Each sprung wheel on the right side of a small robot sits on an arm 15 mm long, and this piece presses the wheel down: at least 0.5 N with the arm 20 degrees below level, at most 2 N at 7 degrees above. It lives round the arm's pivot in a ring-shaped pocket, 6.9 mm inside and 8.8 outside diameter, open toward the hull. Measured outward from the pivot's root, the pocket ends at 6.6 mm and its outer rim starts at 1.15 and is cut open on its underside. The arm offers a 3 mm pin, 11 mm from the pivot toward the wheel, which passes the root plane. The hull offers a ledge 6.1 mm below the pivot with a round corner about 5 mm behind it, 0.3 to 4.2 mm out from the root. Dry indoor use; 150,000 a year, and 50,000 more of the same for the rear wheel.

A ring-shaped pocket and a swinging arm call for a torsion spring, coiled from spring steel wire. I take 0.7 mm wire, three turns and a mean diameter of 7.8 mm. With the legs counted this gives about 30 N mm per radian.

The spring is slack at 36 degrees below level. At -20 degrees it is wound 16 degrees and gives about 0.6 N at the wheel; at +7 it is wound 43 degrees and gives about 1.5 N. The moment there is 23 N mm, so the wire sees 32 x 23 / (3.14 x 0.343) = 680 MPa, well within spring wire's reach.

The long leg, 11.3 mm, leaves the coil 0.55 mm from the root, passes in front of the pocket's rim and bears on top of the pin. The foot leaves the other end, 2.8 mm out, and stands in the ledge's corner. The coil is left-handed so that a rising wheel winds it up.

CAD program (build123d, mm):

```python
"""Right spring, drawn as fitted with its wheel at rest: the arm is 14.3 degrees below level and the spring is wound 21.7 degrees.

Don't coil it to this shape. Slack, its long leg lies 21.7 degrees further down and its mean diameter is about 7.95 mm.
The origin is the pivot's root; x points forward to the wheel, y up and z outward.
"""

import math
from build123d import *

WHEEL_R = 11.3
BAND = 1
PAD_HIGH = 1
PIVOT_Z = 17
ARM_LONG = 15
ARM_REST = math.degrees(math.asin((WHEEL_R + BAND + PAD_HIGH - PIVOT_Z) / ARM_LONG))
STOP_R = 11
STOP_D = 3
WINDOW_LOW = -6.1
SPRING_WIRE, SPRING_R, SPRING_TURNS, SPRING_PITCH = 0.7, 3.9, 3, 0.76
SPRING_START, SPRING_LEG, SPRING_FOOT_ANGLE = 0.55, 11.3, 18


def spring_layout(arm_angle):
    """Polar angle at which the long leg leaves the coil, degrees of coil, and the length of the foot."""
    leaves = arm_angle + math.degrees(math.asin((SPRING_R + (STOP_D + SPRING_WIRE) / 2) / STOP_R)) - 90
    foot_angle = math.radians(SPRING_FOOT_ANGLE)
    foot = (-WINDOW_LOW - (SPRING_R + SPRING_WIRE / 2) * math.cos(foot_angle)) / math.sin(foot_angle)
    return leaves, 360 * SPRING_TURNS + leaves + 90 - SPRING_FOOT_ANGLE, foot


def spring_ends(arm_angle):
    """Tip and root of the long leg, then root and tip of the foot, for a right-side spring."""
    leaves, coil, foot = spring_layout(arm_angle)
    leg_root = Vector(SPRING_R, 0, SPRING_START).rotate(Axis.Z, leaves)
    foot_root = Vector(SPRING_R, 0, SPRING_START + SPRING_PITCH * coil / 360).rotate(Axis.Z, leaves - coil)
    return leg_root + Vector(0, SPRING_LEG).rotate(Axis.Z, leaves), leg_root, foot_root, foot_root - Vector(0, foot).rotate(Axis.Z, leaves - coil)


arm_angle = ARM_REST
side = -1

leaves, coil, _ = spring_layout(arm_angle)
leg_tip, leg_root, foot_root, foot_tip = spring_ends(arm_angle)
helix = Edge.make_helix(SPRING_PITCH, SPRING_PITCH * coil / 360, SPRING_R, (0, 0, SPRING_START), lefthand=True).rotate(Axis.Z, leaves)
with BuildPart() as spring:
    with BuildLine() as wire:
        Line(leg_tip, leg_root)
        add(helix)
        Line(foot_root, foot_tip)
    with BuildSketch(Plane(leg_tip, z_dir=leg_root - leg_tip)):
        Circle(SPRING_WIRE / 2)
    sweep(path=wire.wire(), is_frenet=True, transition=Transition.TRANSFORMED)
    if side > 0:
        mirror(about=Plane.XZ, mode=Mode.REPLACE)

result = spring.part
```
